This lever carries one of three scraping blades round a wire at 10,000 rpm. Spin alone must press its edge inward with at least 4 N.

Datum: the pivot, a 2 m6 pin across the arm. x runs rearward, z outward; the spin axis is at z −7.

- Hub slot: 5 wide, floor at z −3, corner radius 1.6, x −5.5 to 2.5.
- Hub behind it: 7.5 diameter to x 10, then 11 diameter to x 19, where the open arm rests.
- Blade: 1 mm plate, joined on the plane through the axis, x −19 to −25.5; edge at z −5.2.
- Opening spring: 2.5 diameter, 4.3 long fitted, standing on the slot floor at x −3.2.
- Link pin: 2 m6 x 6, along x at z 0.5, passing a ring at x 19.2 to 20.4.
- Guard bore radius: 11.6 at the blade, 12.5 at x 2, 17 from x 17.

The swing is 5.3 degrees inward. The blade takes 8 N outward, 7 N forward and, in a jam, 27 N sideways. We need 15,000 a year.

Spin has to close the blade, so the mass belongs behind the pivot. The tail is a 15.2 mm long segment, 4.5 mm deep, curved to lie on the 11 mm hub. It weighs about 2.7 g and pulls outward with 0.0027 × 0.0076 × 1,047² = 22 N. After the losses to rod, blade and spring I estimate 5 to 8 N at the edge, to be tested.

Ahead of the pivot I keep it light: a round rod tapering from 3.2 to 2.5 mm, then a 3 mm half lap for the braze. The lap is the weakest section, at (8 × 3.3 + 7 × 5.2) / 0.77 = 82 MPa in use, easy for 42CrMo4; the jam is to be tested.

Tail, rod and pocket would take many cuts, so at 15,000 a year the arm is metal injection moulded. The flanks are ground to 4.96 mm for the 5 mm slot. The pivot hole is reamed to 2.015 mm to run free, and the link pin's to 1.98 mm to grip. A 2.8 mm pocket holds the spring.

The part in build123d (millimetres):

```python
"""Arm. About its pin: the blade lies toward -x, the weight toward +x, the tool's axis below."""

import math
from build123d import *

HUB_X = 25.5
HUB_D = 20
HUB_BOSS_D = 11
SLOT_W, SLOT_FLOOR, SLOT_CORNER = 5, 4, 1.6
PIVOT_X = 31
PIVOT_R = 7
PIN_SEAT = 1.98
PIVOT_HOLE = 2.015
TOE, HEEL, TAIL_END, ROD_END = HUB_X - PIVOT_X, 3.3, 18.5, -19  # along the arm from its pin
ARM_W, NECK_TOP, NECK_SOLE, ROD_D, LAP_L, LAP_TIP_D = SLOT_W - 0.04, 2.8, -2.2, (3.2, 2.5), 3, 1.2
SPRING_AT = -3.2
SPRING_D = 2.5
SPRING_FITTED = 4.3
LINK_Z = 0.5
LINK_PIN_IN = 4
HIGH = (Align.CENTER, Align.CENTER, Align.MAX)


def turned(*points):
    """A round body about x, from its outline (x, r)."""
    with BuildPart() as body:
        with BuildSketch():
            Polygon(*points, align=None)
        revolve(axis=Axis.X)
    return body.part


def rod(x0, x1, d):
    return Solid.make_cylinder(d / 2, x1 - x0, Plane((x0, 0, 0), x_dir=(0, 0, -1), z_dir=(1, 0, 0)))


def point(x, d, angle):
    """A countersink or drill point of that diameter at x; a negative angle points to -x."""
    return turned((x, 0), (x, d / 2), (x + d / 2 / math.tan(math.radians(angle / 2)), 0))


finished = True

wide = ARM_W if finished else ARM_W + 0.2
with BuildPart() as arm:
    with BuildSketch(Plane.YZ.offset(TOE)) as neck:
        with Locations((0, (NECK_TOP + NECK_SOLE) / 2)):
            Rectangle(ARM_W + 0.2, NECK_TOP - NECK_SOLE)
        fillet(neck.vertices().group_by(Axis.Y)[0], SLOT_CORNER + 0.2)
    extrude(amount=HEEL - TOE)
    chamfer(arm.edges().group_by(Axis.X)[0].sort_by(Axis.Z)[-1], 0.8)
    with BuildSketch(Plane.YZ.offset(HEEL)):
        with Locations((0, -PIVOT_R)):
            Circle(HUB_D / 2)
            Circle(HUB_BOSS_D / 2, mode=Mode.SUBTRACT)
        Rectangle(ARM_W + 0.2, 10, mode=Mode.INTERSECT)
    extrude(amount=TAIL_END - HEEL)
    Box(3 * TAIL_END, wide, 10, mode=Mode.INTERSECT)  # the flanks are ground
    add(turned((ROD_END - LAP_L, 0), (TOE, 0), (TOE, ROD_D[0] / 2), (ROD_END, ROD_D[1] / 2), (ROD_END - LAP_L, LAP_TIP_D / 2)))
    with Locations((ROD_END, 0, 0)):  # half lap, to which the blade is brazed
        Box(2 * LAP_L, ARM_W, ARM_W, align=(Align.MAX, Align.MIN, Align.CENTER), mode=Mode.SUBTRACT)
    with Locations((SPRING_AT, 0, SLOT_FLOOR + SPRING_FITTED - PIVOT_R)):
        Cylinder(SPRING_D / 2 + 0.15, SPRING_FITTED, align=HIGH, mode=Mode.SUBTRACT)
    if finished:
        Cylinder(PIVOT_HOLE / 2, 2 * ARM_W, rotation=(90, 0, 0), mode=Mode.SUBTRACT)
        floor = TAIL_END - LINK_PIN_IN - 1
        with Locations((0, 0, LINK_Z)):
            add([rod(floor, TAIL_END, PIN_SEAT), point(floor, PIN_SEAT, -118)], mode=Mode.SUBTRACT)

result = arm.part
```
